The first stage of a servo gearbox turns the drive through 90 degrees at 5:1. This is its larger gear. Heights are along its own axis from the plane of the pinion's axis, and the teeth lie below that plane.

- Pinion: a parallel cylinder 15 mm across, five left-hand teeth, lead 25 mm, 2.2 mm deep, gaps (in a section through its axis) 1.5 mm wide at the root, with flanks of 30 degrees toward its free end and 15 toward the motor. Looking toward the motor with this gear's teeth below, its axis passes 8 mm to the right of this gear's axis, and its teeth begin 16.5 mm along from there.
- Shaft: 17.03 mm seat, shoulder at -12, circlip at 1.5, key 5 x 5 x 12 standing 2 mm proud.
- Other gears turn below -12.5 and, outside a radius of 22 mm, above -4. Nothing may pass a radius of 28 mm.
- 600 rpm, 32 N m at peak, both ways, in oil; play about 0.08 mm.
- We have no bevel gear machines. 3,000 a year.

Five pinion teeth at 5:1 call for 25 here. With no bevel gear machine, I give each gap the shape that the pinion's tooth sweeps and cut it with a ball mill. Half the 0.08 mm of play comes off each flank, and 0.015 mm of crowning keeps the contact off the edges.

The teeth fill the ring from 40 to 54 mm across, with their face at -5.6, so the pinion reaches 1.9 mm into them. The gaps are rounded at -8.1, 0.6 mm beyond the pinion's tips. A turned groove inside the teeth goes down to -8.5, so the cutter runs out into air.

The hub is 28 mm across, 2.5 mm clear of the pinion's nearest teeth, and rises to the circlip. That makes the bore 13.5 mm long and steadies the gear against its off-centre load.

16MnCr5 is turned, broached, milled, case hardened and superfinished. The bore is ground to 17.00 mm, a press fit beside the key.

The model, in CadQuery:

```python
"""Ring gear."""

import math
import cadquery as cq

MOTOR_RISE = 26  # from the gearbox's output axis across to the pinion's axis
LEAD_IN = 0.5
HYPOID_OFFSET = 8
FIRST_AXIS = (46, MOTOR_RISE + HYPOID_OFFSET)  # this gear's axis from the output axis: along the pinion, and across it
PINION_TEETH, PINION_LEAD, PINION_R = 5, 25, 7.5
PINION_FLANKS = (30, 15)  # of a gap, toward toe and heel: unequal, as the offset asks, so that the ring bears both ways
PINION_TOE = 62.5  # where its teeth begin, also from the output axis: 16.5 from this gear's axis
PINION_DEPTH, PINION_ROOT_W = 2.2, 1.5
RING_TEETH, RING_D, RING_INNER_D, RING_HUB_D = 25, 54, 40, 28
RING_Z, RING_WEB_Z, RING_FACE_Z = (-12, 1.5), -8.5, -5.6
RING_CLEARANCE, RING_TIP_RELIEF = 0.6, 0.15  # under the pinion's tips, and round their edges
RING_BACKLASH, RING_CROWN = 0.08, 0.015  # play in the middle of a flank, which falls away toward all its edges


def polar(r, degrees, about=(0, 0)):
    return (about[0] + r * math.cos(math.radians(degrees)), about[1] + r * math.sin(math.radians(degrees)))


def slope(degrees):
    return math.tan(math.radians(degrees))


HYPOID_RATIO = RING_TEETH / PINION_TEETH
RING_KEY = (5, 5, 12, 3, 2.3)
RING_SEAT_D = 17


def keyway(bore_d, key, z):
    """A broached keyway toward +X."""
    return cq.Workplane("XY", origin=(0, 0, z[0] - 1)).box(
        bore_d / 2 + key[4], key[0], z[1] - z[0] + 2, centered=(False, True, False)
    )


def ring_flank(r, depth, side):
    """The angle to which a tooth of the pinion sweeps the ring gear, at radius r and at that depth behind the pinion's axis: side -1 faces the toe, 1 the heel."""
    per_radian, half_pitch = PINION_LEAD / math.tau, PINION_LEAD / PINION_TEETH / 2
    lean, swept = slope(PINION_FLANKS[side < 0]), []
    for k in range(-700, 701):
        across = k / 100
        z = FIRST_AXIS[0] + math.sqrt(r**2 - (across - HYPOID_OFFSET) ** 2)
        under_tip = PINION_R - math.hypot(depth, across)
        if under_tip >= -RING_TIP_RELIEF:
            half_tooth = half_pitch - PINION_ROOT_W / 2 - (PINION_DEPTH - under_tip) * lean
            half_tooth += RING_CROWN * (2 * under_tip / PINION_DEPTH - 1) ** 2
            pinion_turn = math.atan2(across, depth) + (z - PINION_TOE - side * half_tooth) / per_radian
            swept.append(side * (math.asin((across - HYPOID_OFFSET) / r) - pinion_turn / HYPOID_RATIO))
    middle, half_face = (RING_D + RING_INNER_D) / 4, (RING_D - RING_INNER_D) / 4
    return side * (max(swept) + (RING_BACKLASH / 2 + RING_CROWN * ((r - middle) / half_face) ** 2) / middle)


def ring_gap():
    """One gap of the ring gear: the room that a pinion tooth sweeps, with backlash and a round root."""
    sections, depths = [], [PINION_R - up for up in (-0.05, 0.2, 0.5, 0.9, 1.3, 1.7, 2.1)]
    for k in range(10):
        r = RING_INNER_D / 2 - 0.5 + k * (RING_D - RING_INNER_D + 2) / 18
        middle = sum(ring_flank(r, depths[0], side) for side in (-1, 1)) / 2
        plane = cq.Plane(
            origin=(*polar(r, math.degrees(middle)), 0),
            xDir=(-math.sin(middle), math.cos(middle), 0),
            normal=(math.cos(middle), math.sin(middle), 0),
        )
        flanks = [[], []]
        for depth in depths:
            for flank, side in zip(flanks, (-1, 1)):
                angle = 0
                for _ in range(4):
                    angle = ring_flank(r / math.cos(angle), depth, side) - middle
                flank.append((r * math.tan(angle), -depth))
        outline = (
            cq.Workplane(plane)
            .spline(flanks[0][::-1])
            .threePointArc((0, -PINION_R - RING_CLEARANCE), flanks[1][0])
            .spline(flanks[1])
            .close()
        )
        sections.append(outline.val())
    return cq.Solid.makeLoft(sections)


def ring_gear_outline(bore_d=RING_SEAT_D):
    (back, front), bore, hub, toe, heel, c = RING_Z, bore_d / 2, RING_HUB_D / 2, RING_INNER_D / 2, RING_D / 2, LEAD_IN
    return [(bore, front - c), (bore + c, front), (hub - c, front), (hub, front - c), (hub, RING_WEB_Z), (toe, RING_WEB_Z), (toe, RING_FACE_Z), (heel, RING_FACE_Z), (heel, back + c), (heel - c, back), (bore + c, back), (bore, back + c)]


blank = cq.Workplane("XZ").polyline(ring_gear_outline()).close().revolve(360, (0, 0, 0), (0, 1, 0))

gap = ring_gap()
gaps = [gap.moved(cq.Location((0, 0, 0), (0, 0, 1), k * 360 / RING_TEETH)) for k in range(RING_TEETH)]
gear = cq.Workplane(obj=blank.val().cut(*gaps))

result = gear.cut(keyway(RING_SEAT_D, RING_KEY, RING_Z))
```
